Between a robot's elbow and its wrist sits a forearm that rolls about its own length; sizes are in mm from the rear seam on the roll axis, x forward, y left, z up. Behind, a reducer's output drives it at x 13 (60 pilot, sixteen M3 on 54), and a 5 mm stop pin, 24 long, must stand 11.5 out of the rear face, straight above the axis at radius 45; ahead, on a cross axis at x 184, it holds a wrist 83 wide, 73 at its hubs, by a 70 reducer seated at y 43.5 (eight M3 on 64) and a stub shaft at y −44 (56 spigot, four M3 on 64). A 40 square motor, 90 long, lies across inside with its shaft at x 84 and its plate at y 50, a belt at y 69 to 75 joins it to the wrist's reducer, cables enter along the roll axis, three M8 air unions and an M16 socket go on top, and the drives give 43 N·m in roll and 23 at the wrist, for 400 arms a year.

A wrist held on both sides asks for a fork, and the motor and cables ask for a hollow root behind it. I cast both as one piece of A356 in sand, on a core, with 4.5 mm walls.

The tines stand 87 mm apart, 2 mm clear of the wrist on each side. Round the cross axis, bosses come in to 76 mm, so the reducer and stub shaft sit close to the wrist's hubs with 1.5 mm to spare.

The motor's plate rests on two cast shelves. Behind it the root narrows to a round bell that meets the elbow.

The stop pin is pressed into a hole reamed 12.5 mm deep in a thickened boss. It passes 43 / 0.045 = 960 N, and the hole holds it over two and a half diameters. Flat rims at y ±62 take a cover on each side, so the belt can be reached from the left and the cables from the right. The air unions and socket screw into a thick pad on top.

The part in FreeCAD (millimetres):

```python
"""Forearm."""

import math

import FreeCAD as App
import Part
from FreeCAD import Vector


def pos(x, y, z):
    return App.Placement(Vector(x, y, z), App.Rotation())


def rot(x, y, z):
    turn = App.Rotation(Vector(1, 0, 0), x) * App.Rotation(Vector(0, 1, 0), y) * App.Rotation(Vector(0, 0, 1), z)
    return App.Placement(Vector(0, 0, 0), turn)


def placed(place, shape):
    return shape.transformed(place.toMatrix())


class Gear:
    def __init__(self, d, ring_pcd, ring_n, m, ring, length, hub, pcd, n, race, wall):
        self.d, self.ring_pcd, self.ring_n, self.m = d, ring_pcd, ring_n, m
        self.ring, self.length, self.hub = ring, length, hub
        self.pcd, self.n, self.race, self.wall = pcd, n, race, wall


class Cut:
    def __init__(self, kind, place, d, depth, more=0):
        self.kind, self.place, self.d, self.depth, self.more = kind, place, d, depth, more


FOREARM = 274
SEAM = 90  # from the elbow's axis to the rear seam
FORK = FOREARM - SEAM
FRONT, BACK, LEFT, RIGHT, DOWN = rot(0, 90, 0), rot(0, -90, 0), rot(-90, 0, 0), rot(90, 0, 0), rot(180, 0, 0)
WALL, STOCK, LAND = 4.5, 2, 5.5  # cast wall, machining stock, land under a cover
CORD = 1
LEAD = 0.5
PILOT = 1.5
GAP = 1.5
TIGHT = 0.02
PITCH = {3: 0.5, 4: 0.7, 5: 0.8, 6: 1, 8: 1, 10: 1.5, 16: 1.5}
CLEAR = {3: 3.4, 4: 4.5, 5: 5.5, 6: 6.6}
GEAR14 = Gear(70, 64, 8, 3, 15.5, 24, 50, 44, 8, 32, 9)
GEAR17 = Gear(80, 74, 12, 3, 18, 27, 60, 54, 16, 37, 10)
INPUT_RACE = 7
J4_FACE = 13
J5_FACE = 35
J4_MOVING = pos(J4_FACE, 0, 0) * BACK
J5_FIXED = pos(FORK, J5_FACE, 0) * LEFT
# The middle of the face that the J5 motor plate lies on, looking at the plate
PLATE_SEAT = J5_FIXED * rot(0, 0, 180) * pos(100, 0, 15)
PLATE_BOLTS = [PLATE_SEAT * pos(x, y, 0) for x, y in ((-8, 27), (-8, -27), (8, 27), (8, -27))]
STUB_SIDE, STUB_SEAT, STUB_SPIGOT, STUB_FLANGE = 36.5, 44, 56, 71
STUB_PCD, STUB_N, STUB_M, STUB_ZERO = 64, 4, 3, 32
SETTING_PIN = 3
J4_STOP = 45
J4_TRACK = 11
J4_PIN, J4_PIN_LONG = 5, 24
TINE_IN, TINE_OUT, FORK_CROTCH = 43.5, 62, 110
BLADE = ((FORK + 1, 1, 42), (130, -153, 200), (56, 22, 27), (56, -22, 27), (130, 153, 200), (FORK + 1, -1, 42))
BLADE_SCREWS = tuple((x, s * z) for s in (1, -1) for x, z in ((55, 44.5), (120, 43), (160, 40.5)))
FORK_OUTLINE = (*BLADE[:3], (-20, 20, 27), (-20, -20, 27), *BLADE[3:])
FORK_BELL = ((50, 5), (55, 16), (66, 27), (75, 35), (84, 52))  # radius, x
MARK_LONG, MARK_WIDE = 10, 2  # J4 zero mark on each side of the seam


def tangents(circles, inset=0):
    """For each circle of a chain: centre, radius, and the bearings at which the outline meets and leaves it."""
    leave = []
    for (x0, y0, r0), (x1, y1, r1) in zip(circles, (*circles[1:], circles[0])):
        leave.append(math.atan2(y1 - y0, x1 - x0) - math.acos((r0 - r1) / math.hypot(x1 - x0, y1 - y0)))
    chain = []
    for (x, y, r), start, end in zip(circles, (leave[-1], *leave), leave):
        sweep = (end - start) % math.tau if r > 0 else -((start - end) % math.tau)
        chain.append((Vector(x, y, 0), r - inset, start, start + sweep))
    return chain


def outline(shape, inset=0):
    """The closed wire of an outline, moved inward by inset."""
    arcs = [[c + Vector(math.cos(a), math.sin(a), 0) * r for a in (a0, (a0 + a1) / 2, a1)]
            for c, r, a0, a1 in tangents(shape, inset)]
    return Part.Wire([edge for arc, after in zip(arcs, arcs[1:] + arcs[:1])
                      for edge in (Part.Arc(*arc).toShape(), Part.LineSegment(arc[2], after[0]).toShape())])


def oblong(width, height, radius, x=0, y=0):
    a, b = width / 2 - radius, height / 2 - radius
    return (x + a, y + b, radius), (x - a, y + b, radius), (x - a, y - b, radius), (x + a, y - b, radius)


def crowned(shape, *rows):
    """A side outline lofted across the link, through rows of (y, inset).

    It is the same on both sides of the parting plane y = 0, where the first row lies."""
    rows = [(-y, inset) for y, inset in rows[:0:-1]] + list(rows)
    wires = [placed(pos(0, y, 0) * RIGHT, outline(shape, inset)) for y, inset in rows]
    return Part.makeLoft(wires, True, False, False, 8)


def prism(shape, y0, y1, inset=0):
    return placed(pos(0, y0, 0) * RIGHT, Part.Face(outline(shape, inset))).extrude(Vector(0, y1 - y0, 0))


def rod(place, d, z0, z1):
    return placed(place * pos(0, 0, min(z0, z1)), Part.makeCylinder(d / 2, abs(z1 - z0)))


def across(x, z, d, y0, y1):
    return rod(pos(x, 0, z) * LEFT, d, y0, y1)


def spun(*profile):
    """A solid of revolution about z through (radius, z); a list among the points is a curved stretch."""
    runs = [[Vector(r, 0, z) for r, z in (part if isinstance(part, list) else [part])] for part in profile]
    edges = []
    for run, after in zip(runs, runs[1:] + runs[:1]):
        if len(run) > 1:
            curve = Part.BSplineCurve()
            curve.interpolate(run)
            edges.append(curve.toShape())
        edges.append(Part.LineSegment(run[-1], after[0]).toShape())
    return Part.Face(Part.Wire(edges)).revolve(Vector(0, 0, 0), Vector(0, 0, 1), 360)


def circle_of(place, pcd, count, phase=0.5):
    return [place * rot(0, 0, 360 * (k + phase) / count) * pos(pcd / 2, 0, 0) for k in range(count)]


def corners(place, width, height):
    return [place * pos(a * width / 2, b * height / 2, 0) for a in (1, -1) for b in (1, -1)]


def up(place, z):
    return place * pos(0, 0, z)


def flank(x, y, z):
    """A place on a link's side, looking outward."""
    return pos(x, y, z) * (LEFT if y > 0 else RIGHT)


def cuts(kind, places, d, depth, more=0):
    return [Cut(kind, place, d, depth, more) for place in places]


def pilot_drill(kind, d, depth):
    """Size and full depth of the drill that makes a hole, or goes before its tap or reamer."""
    if kind == "tap":
        return d - PITCH[d], depth + 2 * PITCH[d]
    return (round(d - 0.2, 1), depth + 1) if kind == "ream" else (d, depth)


def cutter(kind, d, depth, more):
    r = d / 2
    if kind == "face":
        return Part.makeBox(900, 900, 40, Vector(-450, -450, 0))
    if kind in ("recess", "spot"):
        return Part.makeCylinder(r, depth, Vector(0, 0, -depth))
    if kind == "seat":
        return spun((0, 0), (0, -depth), (r, -depth), (r, -LEAD), (r + LEAD, 0))
    if kind == "pocket":
        return Part.Face(outline(more)).extrude(Vector(0, 0, -depth))
    if kind == "slot":
        return Part.Face(outline(((more / 2, 0, r), (-more / 2, 0, r)))).extrude(Vector(0, 0, -depth))
    if kind == "track":
        base = Vector(0, 0, -depth)
        return Part.makeCylinder(more + r, depth, base).cut(Part.makeCylinder(more - r, depth, base))
    drill, deep = pilot_drill(kind, d, depth)
    step = [(drill / 2, -deep), (drill / 2, -depth)] if drill < d else []
    return spun((0, 0), (0, -deep - drill / 2 * math.tan(math.radians(20))), *step, (r, -depth), (r, 0))


def machine(part, features):
    """Takes the features out of the part: faces and bores one by one, then the holes."""
    drilled = ("hole", "tap", "ream")
    holes = []
    for cut in features:
        tool = placed(cut.place, cutter(cut.kind, cut.d, cut.depth, cut.more))
        if cut.kind in drilled:
            holes.append(tool)
        else:
            part = part.cut(tool)
    return part.removeSplitter().cut(holes)


def o_ring_groove(place, bore):
    """In a face: the cord is squeezed by a quarter and fills 70%."""
    return Cut("track", place, 1.5 * CORD, 0.75 * CORD, (bore + CORD) / 2)


def grease_ring(gear):
    """The bore of the O-ring under a circular spline, between its teeth and its screws."""
    return gear.pcd - 2 * gear.m - 1


def ring_bolts(place, gear, z):
    return circle_of(up(place, z), gear.ring_pcd, gear.ring_n)


def hub_bolts(place, gear, z):
    return circle_of(up(place, z), gear.pcd, gear.n)


def tube_bolts(place, gear):
    return circle_of(up(place * DOWN, gear.wall), gear.pcd - 10.5, 2, 0)


def output_cuts(at, g):
    """The wall that a circular spline drives: pilot, sliding seat of the input bearing (H7), O-ring and bolt circle."""
    return [Cut("seat", up(at, PILOT), g.hub, PILOT), Cut("seat", at, g.race, INPUT_RACE),
            o_ring_groove(at, grease_ring(g)),
            Cut("recess", up(at, -INPUT_RACE), g.race - 4, g.wall - INPUT_RACE + STOCK + 1),
            *cuts("hole", hub_bolts(at, g, 0), CLEAR[g.m], g.wall + STOCK + 1)]


def ledge_cuts(at, g, deep):
    """The ledge that a reducer's outer ring is bolted to."""
    ledge = g.length - g.ring
    return [Cut("seat", up(at, ledge + deep), g.d, deep),
            Cut("recess", up(at, ledge), g.hub + 3, ledge - PILOT - GAP + 1),
            *cuts("tap", ring_bolts(at, g, ledge), g.m, ledge - PILOT)]


def stub_cuts(at):
    """The seat of a stub shaft in the outer link."""
    thick = STUB_SEAT - STUB_SIDE
    return [Cut("recess", up(at, STOCK + 1), STUB_FLANGE + 1, STOCK + 1),
            Cut("seat", at, STUB_SPIGOT, thick), *cuts("tap", circle_of(at, STUB_PCD, STUB_N), STUB_M, thick)]


def cover_bolts(screws, y):
    return [flank(x, y, z) for x, z in screws]


def rim_cuts(screws, y):
    return [cut for side in (y, -y)
            for cut in (Cut("face", flank(0, side, 0), 0, STOCK), *cuts("tap", cover_bolts(screws, side), 3, 8))]


def cover_bosses(screws, y0, y1):
    return [across(x, z, 10, side * y0, side * y1) for x, z in screws for side in (1, -1)]


TIE_HOLES = ((8, 6), (8, -6))
FORK_TIE, TIE_BAR = flank(125, -48, -26) * rot(0, 0, 90), pos(41, -52, 0)
FORK_FINGERS, FINGER = (TIE_BAR, up(TIE_BAR, -32)), 13


def tie_bolts(place):
    return [place * pos(x, y, 0) for x, y in TIE_HOLES]


def tie_pad(place, reach=16, under=6):
    pad = Part.Face(outline(oblong(reach + 1, 26, 4, reach / 2 + 0.5))).extrude(Vector(0, 0, under + STOCK))
    return placed(up(place, -under), pad)


def tie_cuts(place):
    return [Cut("pocket", up(place, STOCK + 1), 10, STOCK + 1, oblong(24, 28, 5.5, 6)), *cuts("tap", tie_bolts(place), 3, 8)]


def tie_finger(bar):
    """It stands out from a cast bar, along the harness that is tied to it. The tie lies between the bar and the finger's T head."""
    return rod(bar * RIGHT, 6, 0, FINGER).fuse(rod(bar * pos(0, -FINGER, 0), 7, -8, 8))


def earth_boss(place):
    return rod(place, 11, -9, STOCK)


def earth_cuts(place):
    """A bare face and an M4 thread of its own for a link's earth wire."""
    return [Cut("spot", up(place, STOCK + 1), 14, STOCK + 1), Cut("tap", place, 4, 8.5)]


FORK_CROWN = ((0, -4), (TINE_OUT + STOCK, -0.3))
FORK_LID_PLACE = pos(FORK_CROTCH, 0, 0) * FRONT
FORK_LID_BOLTS = (44, 60)
AIR_OUTLETS = [pos(50, y, 51.5) for y in (2, 16, 30)]
USER_PORT, FORK_EARTH = pos(84, 20, 51.5), flank(125, -56, 22)
FORK_STUB = flank(FORK, -STUB_SEAT, 0)
FORK_FACE = pos(0.5, 0, 0) * BACK
FORK_PIN, FORK_PIN_DEEP = FORK_FACE * pos(J4_STOP, 0, 0), J4_PIN_LONG - J4_TRACK - 0.5
WRIST_GAP = ((FORK_CROTCH - 6, 31, -6), (FORK_CROTCH - 6, -31, -6), (78, -100, 10), (260, -100, 10), (260, 100, 10), (78, 100, 10))


def wrist_gap(grow):
    return prism(WRIST_GAP, -TINE_IN - grow, TINE_IN + grow, -grow)


def bell_edges(skin):
    """Where the bell meets the top and the bottom of the crowned body."""
    return [e for e in skin.Edges
            if e.Length > 20 and e.CenterOfMass.x < 50 and abs(e.CenterOfMass.z) > 45]


def gap_edges(skin):
    """The outer rim of the wrist gap: along both tines, and across the crotch at the top and the bottom."""
    rim = []
    for e in skin.Edges:
        c = e.CenterOfMass
        along = abs(abs(c.y) - TINE_IN) < 0.01 and c.x > FORK_CROTCH + 2
        crotch = abs(c.y) < 1 and 90 < c.x < FORK_CROTCH and abs(c.z) > 40
        if along or crotch:
            rim.append(e)
    return rim


def fork_skin():
    skin = crowned(FORK_OUTLINE, *FORK_CROWN)
    bell = spun((0, 0.5 - STOCK), (50, 0.5 - STOCK), list(FORK_BELL), (90, 250), (0, 250))
    skin = skin.common(placed(FRONT, bell))
    skin = skin.makeFillet(10, bell_edges(skin))
    skin = skin.cut(wrist_gap(0))
    skin = skin.makeFillet(2.5, gap_edges(skin))
    return skin.fuse([across(FORK, 0, 80, side * (STUB_SIDE + GAP), side * (TINE_IN + 1)) for side in (1, -1)])


def fork_room():
    floor = J4_FACE + GEAR17.wall + STOCK
    room = crowned(FORK_OUTLINE, *[(min(y, TINE_OUT - 4), inset + WALL) for y, inset in FORK_CROWN])
    bell = spun((0, floor), (33, floor), (37, 18), (50, 18), (72, 39), (80, 55), (85, 250), (0, 250))
    room = room.common(placed(FRONT, bell))
    room = room.fuse([prism(BLADE, side * 50, side * (TINE_OUT + 6), LAND) for side in (1, -1)])
    room = room.cut(wrist_gap(WALL))
    room = room.cut(cover_bosses(BLADE_SCREWS, TINE_IN + 3, TINE_OUT + 8))
    # two shelves carry the J5 motor
    room = room.cut([placed(PLATE_SEAT * pos(0, z, -2.5), Part.makeBox(28, 30, 9, Vector(-14, -15, -4.5)))
                     for z in (-37, 37)])
    room = room.cut([tie_pad(FORK_TIE, under=2), rod(TIE_BAR, 7, -55, 55), earth_boss(FORK_EARTH)])
    room = room.cut([tie_finger(place * DOWN) for place in FORK_FINGERS])
    room = room.cut(Part.makeBox(60, 46, 12, Vector(36, -5, 46)))  # pad for the user ports
    room = room.fuse([
        rod(FRONT, GEAR17.d + 8, -6, J4_FACE - PILOT - STOCK), rod(FRONT, GEAR17.race - 8, 0, 30), rod(FRONT, 62, 100, 114),
        across(FORK, 0, GEAR14.hub - 1, 30, 52), across(FORK, 0, STUB_SPIGOT - 2 * STOCK, -52, -30),
        across(FORK, 0, STUB_FLANGE + 3, -52, -STUB_SEAT - STOCK)])
    return room.cut(rod(FORK_PIN, 13, -FORK_PIN_DEEP, STOCK + 1))


FORK_CUTS = [
    *rim_cuts(BLADE_SCREWS, TINE_OUT), *ledge_cuts(J5_FIXED, GEAR14, 4.5), *stub_cuts(FORK_STUB), *tie_cuts(FORK_TIE),
    Cut("pocket", up(PLATE_SEAT, STOCK + 1), 10, STOCK + 1, oblong(40, 70, 5.5)), *cuts("tap", PLATE_BOLTS, 4, 8.5),
    Cut("slot", flank(MARK_LONG / 2 - 1, -53, 0), MARK_WIDE, 4, MARK_LONG), *earth_cuts(FORK_EARTH),
    Cut("ream", FORK_STUB * pos(STUB_ZERO, 0, 0), SETTING_PIN, 7), Cut("ream", FORK_PIN, J4_PIN - TIGHT, FORK_PIN_DEEP),
    Cut("face", FORK_FACE, 0, STOCK), Cut("recess", FORK_FACE, GEAR17.d + 2, J4_FACE - PILOT - STOCK - 1),
    Cut("recess", up(J4_MOVING, PILOT + STOCK + 1), GEAR17.d + 2, STOCK + 1),
    *output_cuts(J4_MOVING, GEAR17),
    *cuts("spot", circle_of(up(J4_MOVING * DOWN, GEAR17.wall + STOCK + 1), 11, 8), 50, STOCK + 1),
    *cuts("tap", tube_bolts(J4_MOVING, GEAR17), 3, 5.5), *cuts("tap", corners(FORK_LID_PLACE, *FORK_LID_BOLTS), 3, 6),
    *cuts("spot", [up(p, 3) for p in AIR_OUTLETS], 13, 3), *cuts("tap", AIR_OUTLETS, 8, 8),
    Cut("spot", up(USER_PORT, 3), 22, 3), Cut("tap", USER_PORT, 16, 9)]


def make_forearm():
    return machine(fork_skin().cut(fork_room()), FORK_CUTS)


result = make_forearm()
Part.show(result)
```
